A sliding deck rolls along inside a work platform's floor, and something fixed must end its travel both ways. Heights are from the main floor, distances outward from the sliding deck's side. That side carries two screws, whose heads are 18 mm wide, stand out 12 mm and are centred 50 mm high; their spacing will be set to suit your part. The main deck's side wall is 110 mm out. The sliding deck can shift 2 mm sideways. During assembly two thin tabs on it must pass the stop: one lies 6 to 12 mm high and reaches 41 mm out, the other has its underside at 66 mm. A hard push may put 2 kN on one stop. The need is 6,000 a year.

The screw heads strike from either side, so one plate standing across the travel can stop both. It is laser-cut from 12 mm S355 and welded to the floor and the side wall.

Its nose reaches to 3 mm from the sliding deck, more than the 2 mm of side play, and overlaps the screw heads by 9 mm. The nose runs from 20 to 62 mm high, so it covers the whole head.

Below the nose the plate is cut away as far as 52 mm out. The lower tab passes there with 8 mm above it and 11 mm beyond its tip, and the upper tab clears the top by 4 mm.

The cut makes the nose a short cantilever. A push of 2 kN, 44.5 mm from the foot, bends its 42 x 12 mm section with 88 MPa, well under yield.

CAD program (FreeCAD, mm):

```python
"""Stop block. The sliding deck's lower tab passes under its nose.

y is measured from the platform's middle, so the sliding deck's side lies at EXT_Y; z is the height from the main floor.
"""

import FreeCAD as App
import Part
from FreeCAD import Vector

DECK_T = 5
PLATE = 12
DECK_Y = 575
EXT_Y = 460
EXT_LIP_Y = 505
STOP_SCREW_Z = 50

nose, foot, side, top = EXT_Y + 3, EXT_LIP_Y + 7, DECK_Y - DECK_T, STOP_SCREW_Z + 12
points = [(foot, 0), (side, 0), (side, top), (nose, top), (nose, 20), (foot, 20), (foot, 0)]
profile = Part.Face(Part.makePolygon([Vector(-PLATE / 2, y, z) for y, z in points]))
stop = profile.extrude(Vector(PLATE, 0, 0))
corner = [e for e in stop.Edges if e.CenterOfMass.distanceToPoint(Vector(0, foot, 20)) < 0.01]
stop = stop.makeFillet(5, corner)

result = stop
Part.show(result)
```
